A driverless truck's steered motor is fed by a 19 mm cable bundle that hangs in a free loop. The bundle's fixed end needs a firm point beside an upright steel wall, to which this part may be attached permanently.

- The bundle runs vertically, 73.5 mm from the wall.
- It is held by a bought clip with a flat foot, 10 mm high along the bundle. The foot reaches 11 mm past the bundle's axis on the side away from the wall.
- The clip's M4 x 8 screw stands 18 mm from that axis, toward the wall, at mid-height of the clip. The foot under it is 3 mm thick.
- The bundle may tug with 50 N in any direction as the motor turns.
- Needed: 300 a year, for dry indoor use.

The clip needs a flat face at right angles to the wall, so a small plate welded on by its edge is enough. I laser-cut it from 5 mm S235. The screw has 8 − 3 = 5 mm left below the clip's foot, and the plate gives it exactly that much thread.

It reaches 85.5 mm from the wall, 1 mm past the clip. At the tip it is 16 mm high, which carries the 10 mm clip. Toward the wall the lower edge slopes down until the plate is 33 mm high, because the bending is greatest at the weld. The worst tug is square to the plate: 50 × 73.5 = 3,675 N·mm on a section of 33 × 5²/6 = 138 mm³, or 27 MPa.

The two outer corners have a 4 mm radius, since cables move nearby.

The model, in CadQuery:

```python
"""Loop anchor. Welded to the wall by its edge; the cable bundle's fixed end is clipped to it.

x runs out from the wall and y runs up, both from the truck's origin: the wall's face is at x = -203.5,
the bundle's axis at x = -130, and the clip's mid-height at y = 345. The clip lies on the face z = 0.
"""

import cadquery as cq

PLATE_T = 10
FORK_Y = 192.5
LINK_T = 20
LINK_GAP = 1
LUG_Y = (LINK_T + PLATE_T) / 2 + LINK_GAP
BULKHEAD_IN = FORK_Y + LUG_Y - PLATE_T / 2
LOOP_CLIP_H = 12
LOOP_REACH = 18
ANCHOR_T = 5
LOOP_END = (-230, -130, 345)

_, y, z = LOOP_END
result = (
    cq.Workplane("XY")
    .polyline(
        [
            (-BULKHEAD_IN, z - 25),
            (y + LOOP_CLIP_H, z - 8),
            (y + LOOP_CLIP_H, z + 8),
            (-BULKHEAD_IN, z + 8),
        ]
    )
    .close()
    .moveTo(y - LOOP_REACH, z)
    .circle(4 / 2)
    .extrude(ANCHOR_T)
    .edges("|Z and >X")
    .fillet(4)
)
```
